Each of the four 6204 bearings in a dry vacuum pump sits in a 47 mm bore of an end plate and is held there by one of these, 6,000 a year. The stop face must stand 2.2 mm above the plate's outer face: on the front bearings it backs a setting ring, 46.8 mm outside and 41 mm in the bore, under 725 N, and on the rear ones a wave spring of 46.6 × 39.2 mm under 225 N. It is fixed to M4 threads on a 57 mm circle, at 45° to the line between the shafts, which are 70 mm apart and carry 27 mm spacers; an oil thrower of 74 mm diameter on one shaft turns at 6,000 rpm with its near face 7 mm above the plate, and its spray has to reach the bearing.

Front and rear bearings need a stop at the same height, so one flat ring with a recess 2.2 mm deep does for both. It is turned from C45 hollow bar, faced on both sides and drilled.

The recess is 47.4 mm in diameter and takes either the setting ring or the wave spring. Its floor is 1.8 mm thick. The setting ring loads it 1.75 mm inside the recess's wall, so the bending stress is 725 × 1.75 / (π × 47.4 × 1.8² / 6) = 16 N/mm², which is low for this steel.

The total thickness is 4 mm. Button heads add 2.2 mm and still pass 0.8 mm under the thrower. A 39 mm opening supports the spring's full width and leaves 6 mm round the spacer for the oil spray. At 66 mm outside diameter, the retainers of the two shafts stand 4 mm apart.

The model, in CadQuery:

```python
"""Retainer. Its recess holds a front bearing's setting ring, or a rear bearing's wave spring.
z runs toward the end plate: z = 0 is the face under the screw heads, and the recess opens at z = 4, which lies on the plate."""

import cadquery as cq

BEARING_OD = 47
RETAINER_D, RETAINER_T, RETAINER_PCD, RETAINER_RECESS = 66, 4, 57, 2.2
CLEAR = {3: 3.4, 4: 4.5, 5: 5.5, 6: 6.6, 8: 9}

floor = RETAINER_T - RETAINER_RECESS
retainer = (
    cq.Workplane("XY")
    .circle(RETAINER_D / 2)
    .circle(19.5)
    .extrude(RETAINER_T)
    .cut(cq.Workplane("XY", origin=(0, 0, floor)).circle(BEARING_OD / 2 + 0.2).extrude(RETAINER_RECESS))
    .cut(
        cq.Workplane("XY")
        .polarArray(RETAINER_PCD / 2, 45, 360, 4)
        .circle(CLEAR[4] / 2)
        .extrude(RETAINER_T)
    )
)

result = retainer
```
